Two pivots join a balance's level check rod to the slotted rods at its ends. The pin forms one such pivot and has to hold itself in place. Datum: the crossing of the slotted rod's vertical axis and the pivot axis.

- The slotted rods are 7.95 and 8.00 mm in diameter; one pin must suit both. Each has a 1.1 mm cross hole and a 1.3 mm slot.
- The check rod in the slot is 1 mm thick, with a 1.1 mm hole, ends 2.5 mm past the datum, and turns by 2 degrees each way.
- Sideways load up to 22 N; nothing pulls along the pivot in use.
- Pivot friction shows directly in the weighing, so it must be as low as possible. No oil.
- Fitted by hand from one side, without tools, inside a hollow base with 30 mm free on each side of the datum.
- 20,000 a year, two in each balance.

Friction torque grows with pin radius, so the pivot is as thin as handling allows: 1 mm stainless spring wire. In double shear, 22 N gives 22 / (2 × 0.785) = 14 MPa.

Wire can also be its own fastener, and I bend it into a hairpin. The straight leg goes through the holes and ends 9 mm past the datum. The other leg bows round the outside of the slotted rod, on the side away from the check rod. The bow's inner radius is 3.85 mm, so it presses by 0.13 to 0.15 mm on either rod.

Past the bow the wire hooks in slightly, then flares out. The hook must open about 0.9 mm to pass the rod, and the flare leads it on. The small bends have a 2 mm centreline radius, twice the wire's diameter.

Opening the hook takes about 2 N sideways. With its slope and friction I estimate 1 to 1.5 N to pull the pin off, still to be tested. That is enough only because nothing pulls that way.

CAD program (CadQuery, mm):

```python
"""Check pin. Its straight leg lies on the y axis; the other bows round the clevis at the origin."""

from math import acos, cos, degrees, radians, sin
import cadquery as cq

WIRE_D = 1
WIRE_R = 2
PIN_TIP, PIN_LOOP, PIN_BOW, PIN_HOOK, PIN_FLARE = 9, 12, 4.35, 10, 40  # the bow presses 0.15 on its clevis, and its hook opens 0.9 to pass
PIN_WRAP = degrees(acos(3 * WIRE_R / (PIN_BOW + WIRE_R)))
PIN_NECK = (PIN_BOW + WIRE_R) * sin(radians(PIN_WRAP))


def polar(radius, angle):
    return cq.Vector(radius * cos(radians(angle)), radius * sin(radians(angle)))


bow_start = polar(PIN_BOW, -PIN_WRAP)
bow_end = polar(PIN_BOW, PIN_WRAP + PIN_HOOK)
flare_start = polar(PIN_BOW + WIRE_R, PIN_WRAP + PIN_HOOK) + polar(WIRE_R, 180 - PIN_FLARE)

path = (
    cq.Workplane("XY")
    .moveTo(0, PIN_TIP)
    .lineTo(0, -PIN_LOOP)
    .threePointArc((WIRE_R, -PIN_LOOP - WIRE_R), (2 * WIRE_R, -PIN_LOOP))
    .lineTo(2 * WIRE_R, -PIN_NECK)
    .tangentArcPoint((bow_start.x, bow_start.y), relative=False)
    .threePointArc(polar(PIN_BOW, PIN_HOOK / 2).toTuple()[:2], (bow_end.x, bow_end.y))
    .tangentArcPoint((flare_start.x, flare_start.y), relative=False)
    .polarLine(2, 90 - PIN_FLARE)
    .wire()
)

result = cq.Workplane("XZ", origin=(0, PIN_TIP, 0)).circle(WIRE_D / 2).sweep(path)
```
